- Carries both folding legs of a 15.7 kg drone under its battery bay.
- Datum: bay underside at mid-width, on the leg line; x across, y to the rear, z up, mm.
- Spine above: M3 threads at x 0, y ±18.
- Bay: sides at x ±67, lower edges bevelled by 4. Locating ribs stand 20.4 apart, with a 12.3 gap at the middle.
- Leg hinges: 5 mm pins along y at x ±80, z −3. Each leg's fork is 16 wide with a 7.2 slot, clear to 27 from the hinge.
- Setting pins: 5 mm, 19 from the hinge. Legs set at 0, 31, 60 and 90° from upright, stopped at both ends.
- Struts to the body: M3 down into the beam at x ±77, z 10.
- Payload bracket starts at y 27.
- Load: 308 N up on one skid at x 220, or 154 N on one foot 173 fore or aft.
- 100 a year.

A landing on one skid is the hard case. Taken about the middle, the strut carries 308 × 220 / 77 = 880 N and the centre screws hold 572 N. The thinnest plain section, 64 mm out, then sees 572 × 64 / (20 × 10² / 6) = 110 MPa. 7075-T6 leaves a good margin, so the beam is 20 mm wide and only 10 mm deep there.

It is milled from both faces, with all pin holes reamed in the first set-up, so hinge and setting holes agree.

Each end thins to a 7 mm quadrant that enters the fork, with a 26 mm radius and four setting holes. The setting pin's 43 N m / 19 mm = 2.3 kN makes 65 MPa in bearing. The full-width shoulders beside the quadrant stop the leg upright and level.

A foot 46 mm long lies along the spine. It spreads the pitching moment from one foot over two screws 36 mm apart. Slots lighten the middle.

The model, in CadQuery:

```python
"""Leg beam. Its thick ends stop the legs upright and level.

Built with the bay's underside at z = -93 and the leg line at y = 0; LEG_Y and BEAM_SCREWS count from the drone's own origin.
"""

import math
import cadquery as cq

LEG_X, LEG_Y, LEG_Z = 80, -14, -96  # the legs' hinges
LEG_SPLAY = 31
LEG_SETTINGS = (0, LEG_SPLAY, 60, 90)  # from upright
PIVOT_D = 5
BAY_X = 67
BAY_LOW = -93
BAY_CHAMFER = 4
BEAM_W, BEAM_LOW, BEAM_DEEP, BEAM_SCREWS = 20, -103, -112, (LEG_Y - 18, LEG_Y + 18)
BEAM_FOOT = (12, 46, 12)  # it lies along the spine and takes the skids' pitching moment
BEAM_TOP = -83
STRUT_SCREW_X = 77
QUADRANT_R, QUADRANT_T, QUADRANT_CORNER, SETTING_R = 26, 7, 6, 19
STOP_LAND = 1  # the level stop's thickness at its tip
LEG_D = 16
PITCH = {2.5: 0.45, 3: 0.5, 4: 0.7}
CLEAR = {2.5: 2.9, 3: 3.4}


def tapped(body, points, z, d, depth):
    """A blind thread, with its core hole three pitches deeper."""
    return (
        body.copyWorkplane(cq.Workplane("XY", origin=(0, 0, z)))
        .pushPoints(points).hole(d, depth)
        .pushPoints(points).hole(d - PITCH[d], depth + 3 * PITCH[d])
    )


def hinge_polar(r, angle):
    """A point in the XZ plane, seen from the leg's hinge."""
    return LEG_X + r * math.cos(math.radians(angle)), LEG_Z + r * math.sin(math.radians(angle))


stop_x, stop_z, r = LEG_X - LEG_D / 2, LEG_Z + LEG_D / 2, QUADRANT_R
reach = math.sqrt(r**2 - (LEG_D / 2) ** 2)
tip = (LEG_X + math.sqrt(r**2 - (LEG_D / 2 + STOP_LAND) ** 2), stop_z + STOP_LAND)

beam = (
    cq.Workplane("XZ", origin=(0, BEAM_W / 2, 0))
    .polyline([
        tip, (LEG_X + 12, BEAM_TOP), (BAY_X + 0.5, BEAM_TOP), (BAY_X + 0.5, BAY_LOW + BAY_CHAMFER - 1),
        (BAY_X - BAY_CHAMFER + 1.5, BAY_LOW), (0, BAY_LOW), (0, BEAM_DEEP), (25, BEAM_DEEP), (48, BEAM_LOW), (stop_x - 8, BEAM_LOW),
        (stop_x - 3, BEAM_LOW - 4), (stop_x - 3, LEG_Z - reach + 3), (stop_x, LEG_Z - reach),
    ])
    .threePointArc(hinge_polar(r, -45), tip)
    .close()
    .extrude(BEAM_W)
    .edges("|Y")
    .edges(cq.selectors.BoxSelector((40, -1, BEAM_LOW - 5), (stop_x - 2, 1, BAY_LOW + BAY_CHAMFER)))
    .fillet(4.2)
)
beam = (
    beam.copyWorkplane(cq.Workplane("XZ", origin=(0, BEAM_W / 2, 0)))
    .pushPoints([(LEG_X, LEG_Z)] + [hinge_polar(SETTING_R, angle - 90) for angle in LEG_SETTINGS])
    .circle(PIVOT_D / 2)
    .cutThruAll()
    .pushPoints([(21, (BAY_LOW + BEAM_DEEP) / 2)])
    .slot2D(20, 10)
    .cutThruAll()
)

pocket = (
    cq.Workplane("XY")
    .box(2 * r, BEAM_W, 2 * r, centered=(False, True, False))
    .edges("|Y")
    .fillet(QUADRANT_CORNER)
)
for side in (1, -1):
    beam = beam.cut(pocket.translate((stop_x, side * (QUADRANT_T + BEAM_W) / 2, stop_z - 2 * r)))

beam = beam.mirror("YZ", union=True)
beam = beam.union(cq.Workplane("XY").box(*BEAM_FOOT).translate((0, 0, BAY_LOW - BEAM_FOOT[2] / 2)))
beam = (
    beam.copyWorkplane(cq.Workplane("XY", origin=(0, 0, BAY_LOW)))
    .pushPoints([(0, y - LEG_Y) for y in BEAM_SCREWS])
    .hole(CLEAR[3], BEAM_FOOT[2])
)

result = tapped(beam, [(side * STRUT_SCREW_X, 0) for side in (1, -1)], BEAM_TOP, 3, 6)
```
